House the sprocket shaft of a tracked robot where it leaves the hull; 120 a year. Datum: the hull's outer face, outward positive.

- Hull wall: 12 thick, bore 95.4 at the face. Behind it the reducer has a locating bore of 95, from −12 to −18.
- Six M8 screws on a 125 circle enter the reducer from outside and also clamp it to the wall, with 20 kN each.
- A frame plate from 9 to 17 centres on your housing with a 154.4 bore.
- Shaft: two ball bearings 45 × 85 × 19, at −17 to 2 and 24 to 43, with a sleeve between. Outside them a lip seal, 85 outside and 8 wide, runs on a second sleeve.
- The sprocket's hub begins at 65.

Peak track pull is 3.3 kN, acting at 87, with setting tension on top. No water may enter the hull, round the housing or past the screws.

The pull acts well outside both bearings: the outer one takes 3.3 × 94.5 / 41 = 7.6 kN. Their seats must share one axis with the reducer, so one piece holds everything. I turn it from thick 6061-T6 tube, anodised except on its fits.

A spigot of 94.96 enters the reducer's bore by 5 mm, and that centres it. A shoulder of 76 bore stands between the two 85 mm seats. The outer seat runs on for the lip seal, and the body ends at 55, 10 mm short of the hub.

The flange is 154 across, to carry the frame plate, and 14 thick. Each 20 kN screw bears through a 16 mm sealing washer on 137 mm²: 146 MPa, which this alloy takes.

An O-ring of 3 mm cord lies in a face groove 2.3 deep, on a 143 circle, outside the screws. It stops water at the wall, while the sealing washers stop it at the heads.

CAD program (build123d, mm):

```python
"""Bearing housing. Two bearings and a lip seal. z is the distance from the robot's middle; the hull's outer face, the datum, lies at z = 268."""

from math import cos, radians, sin
from build123d import *

DOWN = (Align.CENTER, Align.CENTER, Align.MAX)
CLEAR = {3: 3.4, 4: 4.5, 5: 5.5, 6: 6.6, 8: 9, 10: 11, 12: 13.5, 16: 18}  # ISO 273 medium, but for M16, which has 17.5 there
SLIP = 0.02
HUG = 0.02  # taken off the bore round a bearing or a dowel (N7)
HULL_Y = 260
DOUBLER_T = 8
DRIVE_BEARING_D = 85
DRIVE_BEARING_W = 19
SLEEVE_L = 22
HOUSING_PILOT, HOUSING_CIRCLE, HOUSING_FLANGE_T, HOUSING_FROM, HOUSING_TO = 95, 125, 14, 251, 323
HOUSING_FLANGE_D, FACE_GROOVE_D, FACE_GROOVE_W, FACE_GROOVE_DEPTH = 154, 143, 4, 2.3
HOUSING_FACE = HULL_Y + DOUBLER_T
DRIVE_BEARING_Y = (HOUSING_FROM, HOUSING_FROM + DRIVE_BEARING_W + SLEEVE_L)


def ring(diameter, count, start=0):
    """Points on a bolt circle."""
    return [(diameter / 2 * cos(radians(start + 360 * k / count)), diameter / 2 * sin(radians(start + 360 * k / count))) for k in range(count)]


def outline(points):
    """A polygon. A third number rounds that corner."""
    area = sum(a[0] * b[1] - a[1] * b[0] for a, b in zip(points, points[1:] + points[:1]))
    with BuildSketch() as sketch:
        Polygon(*[p[:2] for p in (points if area > 0 else points[::-1])], align=None)
        for x, y, radius in (p for p in points if len(p) == 3):
            fillet(sketch.vertices().sort_by_distance((x, y, 0))[0], radius)
    return sketch.sketch


def section(points):
    """Half the section of a round piece, as (radius, z). A third number chamfers that corner."""
    corners = []
    for before, point, after in zip(points[-1:] + points[:-1], points, points[1:] + points[:1]):
        here = Vector(*point[:2])
        corners += [tuple(here + (Vector(*other[:2]) - here).normalized() * point[2])[:2] for other in (before, after)] if len(point) == 3 else [point]
    return Plane.XZ * outline(corners)


def on(plane, points):
    """Places on a plane; a number stands for the level plane at that height."""
    plane = plane if isinstance(plane, Plane) else Plane.XY.offset(plane)
    return [plane.location * Pos(*p) for p in points]


def drill(places, diameter, depth):
    with Locations(*places):
        Cylinder(diameter / 2, depth, align=DOWN, mode=Mode.SUBTRACT)


HOUSING_HOLES = ring(HOUSING_CIRCLE, 6)

seat, flange, shoulder = (DRIVE_BEARING_D - HUG) / 2, HOUSING_FACE + HOUSING_FLANGE_T, HOUSING_FROM + DRIVE_BEARING_W
with BuildPart() as housing:
    revolve(section([(seat, HOUSING_FROM, 0.5), (HOUSING_PILOT / 2 - SLIP, HOUSING_FROM, 1), (HOUSING_PILOT / 2 - SLIP, HOUSING_FACE), (HOUSING_FLANGE_D / 2, HOUSING_FACE), (HOUSING_FLANGE_D / 2, flange, 1), (52, flange), (52, HOUSING_TO, 1),
                     (seat, HOUSING_TO, 1), (seat, DRIVE_BEARING_Y[1]), (38, DRIVE_BEARING_Y[1]), (38, shoulder), (seat, shoulder)]), Axis.Z)
    with BuildSketch(Plane.XY.offset(HOUSING_FACE)):  # for an O-ring 140 x 3, outside the screws
        Circle((FACE_GROOVE_D + FACE_GROOVE_W) / 2)
        Circle((FACE_GROOVE_D - FACE_GROOVE_W) / 2, mode=Mode.SUBTRACT)
    extrude(amount=FACE_GROOVE_DEPTH, mode=Mode.SUBTRACT)
    drill(on(flange, HOUSING_HOLES), CLEAR[8], HOUSING_FLANGE_T)

result = housing.part
```
